Five hinges carry the tall door of an outdoor battery cabinet. In each, a fixed leaf stands between two lugs on the door, and a pin joins them. Heights count from the leaf's middle.

- Leaf: bore 5.0 mm, from -18 to +18 mm.
- Lugs: bore 5.3 mm, from +18 to +38 mm and from -39 to -19 mm. The upper one rests on the leaf and bears the door's weight.
- All knuckles are 9 mm in diameter; nothing should stand out beyond them sideways.
- The door turns through 120°. The pin must stay still in the leaf and must not work its way out.
- It goes in from above, on site if need be, with a hammer.
- At 0.1 bar of gas behind the door, its hinge side takes 7.2 kN, shared by the four upper hinges.
- Rain, -20 to +40 °C.
- 2,500 pins a year.

A pin that is tight over the leaf's whole 36 mm would be hard to drive in by hand. So most of it is loose: the shank is 4.9 mm and drops through the 5.0 mm bore. Only the last 4 mm in the top of the leaf are tight, at 5.025 mm. That holds the pin still while the lugs turn on it.

The thicker part runs on up through the upper lug, where the 5.3 mm bore still leaves it 0.275 mm of play. A head, 8 mm across and 1.5 mm thick, is driven down to 0.5 mm above that lug and stays within the knuckle. The tip has a 0.5 mm chamfer to find the bores, and ends 0.5 mm inside the lower lug.

It is cut from straightened stainless wire, headed and ground to its diameters, since the fit is a matter of hundredths.

Each pin is sheared at two places: 7,200 N / 4 / 2 / 18.9 mm² = 48 MPa on average, which 304 bears easily.

CAD program (CadQuery, mm):

```python
"""Hinge pin."""

import cadquery as cq

PRESS = 0.025
LEAD_IN = 0.5  # chamfer on pins
HINGE_H = 36
LUG_H = 20
HINGE_PIN = 5
HINGE_PLAY = 0.5
PIN_HEAD = (8, 1.5)
PIN_SHANK, PIN_LAND = 4.9, 4  # the pin drops through, and only a short land is pressed into the leaf


def span(size, middle=0):
    return middle - size / 2, middle + size / 2


def turned(profile):
    """A solid of revolution about z from (diameter, z) corners."""
    points = [(d / 2, z) for d, z in profile]
    return cq.Workplane("XZ").polyline(points).close().revolve(360, (0, 0, 0), (0, 1, 0))


def hinge_pin_shank():
    """As (diameter, z) corners from its tip; the land lies in the top of the leaf."""
    (low, high), top, tight = span(HINGE_H + 2 * LUG_H + 2 * HINGE_PLAY), HINGE_H / 2, HINGE_PIN + PRESS
    return [
        (PIN_SHANK - 2 * LEAD_IN, low),
        (PIN_SHANK, low + LEAD_IN),
        (PIN_SHANK, top - PIN_LAND - LEAD_IN),
        (tight, top - PIN_LAND),
        (tight, high),
    ]


shank, (head, thick) = hinge_pin_shank(), PIN_HEAD
low, high = shank[0][1], shank[-1][1]
pin = turned([(0, low), *shank, (head, high), (head, high + thick), (0, high + thick)])

result = pin
```
